- Carries and cools equipment at a robot's left rear. Datum: the robot's middle; x left, y rearward, in mm; left is as seen from the front.
- Stands on three 16 mm posts, tapped M5, at (325, 178), (184, 252) and (175, 372). Heads must be flush.
- Servo drive, 25 W of heat: four M4, 48 × 94 about (305, 180). Converter, 12 W: four M4, 38 × 86 about (232, 306). Contactor: two M4, 56 apart in y, about (160, 318).
- Two battery straps: M5 at (134, 248) and (134, 386). Cover tab: M4 at (324, 303).
- A 16 mm post passes through at (153, 250).
- Keep clear of: the battery, x below 116; a wheel motor, x below 255 with y below 200; the round cover, radius 464, and its flat sides, x above 345; the wheel, y below 100; and a stop button's cup, 20° left of the rear middle, reaching in to radius 451.
- Cables need tying down; a cable post screws in at (134, 226), M3. 1,500 a year.

The deck is both shelf and heat sink, so I make it a flat plate of 6061 aluminium, with the equipment bolted straight to it. At 5 mm it gives an M5 screw six turns of thread and an M4 seven, so nuts underneath aren't needed.

The outline is laser cut and follows the obstacles. It starts 5 mm from the battery. A wing reaches forward outside x = 270 to carry the servo drive past the wheel motor, while the inner part begins at y = 222, behind it. The rear edge is an arc of 459 mm radius inside the cover, with a round bite that clears the stop button's cup by over 4 mm.

Countersunk holes keep the post screws flush. The passing post gets a 17 mm hole. Pairs of 6 mm holes, 12 mm apart, leave bars for cable ties, so the cables need no clips there.

The part in OpenSCAD (millimetres):

```openscad
// Left deck, its underside at z = 0. Here x runs to the right, so the deck lies at negative x.

$fn = 96;
eps = 0.01;

SIDES = [-1, 1];
END_R = 468;
SHELL_SCREW = [-153, 250];
TAB_X = 324;  // fascia tabs on the trays
TAB_Y = 303;
REAR_STOP = 20;
BASE_R = 459;
TRAY_T = 5;  // the plate's thickness
BATTERY = [232, 200, 172];
STRAP_YS = [248, 386];
STRAP_X = 134;
DRIVE = [60, 84, 30];
CONVERTER = [50, 76, 26];
EAR = [10, 3.6];
DRIVE_AT = [-305, 180];  // left wheel
CONVERTER_AT = [-232, 306];
CONTACTOR_AT = [-160, 318];
POST_D = 16;
DECK_POSTS = [[325, 178], [184, 252], [175, 372]];
CLEAR = 5.5;  // M5
SINK = 2.24;  // head of an ISO 10642 screw, in diameters

function polar(r, angle) = [r * cos(angle), r * sin(angle)];

// Four points dx by dy apart, or two if one of the sizes is nought.
function grid(dx, dy, about = [0, 0]) =
    [for (sx = dx == 0 ? [0] : SIDES, sy = dy == 0 ? [0] : SIDES)
        about + [sx * dx / 2, sy * dy / 2]];

function ear_holes(size, about = [0, 0]) = grid(size[0] - 12, size[1] + EAR[0], about);

function handed(side, points) = [for (p = points) [side * p[0], p[1]]];

function around(centres, pattern) = [for (c = centres, p = pattern) c + p];

// A closed polygon, with all its corners rounded.
module outline(points, radius) {
    offset(r = radius) offset(r = -2 * radius) offset(delta = radius)
        polygon(points);
}

// Plain cylinders: holes to cut.
module rods(points, d) {
    for (p = points)
        translate([p[0], p[1], -eps])
            cylinder(d = d, h = TRAY_T + 2 * eps);
}

// Countersunk clearance holes, down from the face at top.
module sunk(points, size, top) {
    r = CLEAR / 2;
    head = SINK * size / 2;
    for (p = points)
        translate(p)
            rotate_extrude()
                polygon([
                    [0, -eps], [r, -eps], [r, top - head + r],
                    [head, top], [head, top + eps], [0, top + eps]
                ]);
}

CONTACTOR_FEET = grid(0, 56);
DECK_EDGE = 222;
DECK_BARS = [for (x = [208, 257]) [x, 249]];
BUS_BARS = [for (x = [176, 232]) [x, 235]];
TIE_POST = [-STRAP_X, DECK_EDGE + 4];

LEFT_BOXES = concat(
    ear_holes(DRIVE, DRIVE_AT),
    ear_holes(CONVERTER, CONVERTER_AT),
    around([CONTACTOR_AT], CONTACTOR_FEET)
);

// The part of a tray that reaches toward the wheel, under a servo drive.
function wing(edge) = [
    [270, edge], [270, 116], [340, 116], [340, TAB_Y + 7],
    [TAB_X - 14, TAB_Y + 7], [TAB_X - 14, END_R]
];

side = -1;
inner = BATTERY[0] / 2 + 5;

// An aluminium heat plate with tapped holes and tie bars.
difference() {
    linear_extrude(TRAY_T)
        intersection() {
            outline(handed(side, concat(wing(DECK_EDGE), [[inner, END_R], [inner, DECK_EDGE]])), 4);
            circle(BASE_R, $fn = 720);
        }

    // tie bars
    rods(around(handed(side, concat(DECK_BARS, BUS_BARS)), grid(0, 12)), 6);

    // tapped holes
    rods([for (y = STRAP_YS) [-STRAP_X, y]], 5);
    rods(concat(LEFT_BOXES, [[-TAB_X, TAB_Y]]), 4);
    rods([TIE_POST], 3);

    // posts and shell screw
    sunk(handed(side, DECK_POSTS), 5, TRAY_T);
    rods([SHELL_SCREW], POST_D + 1);

    // notch for the rear stop
    rods([polar(BASE_R + 35, 90 + REAR_STOP)], 100, $fn = 360);
}
```
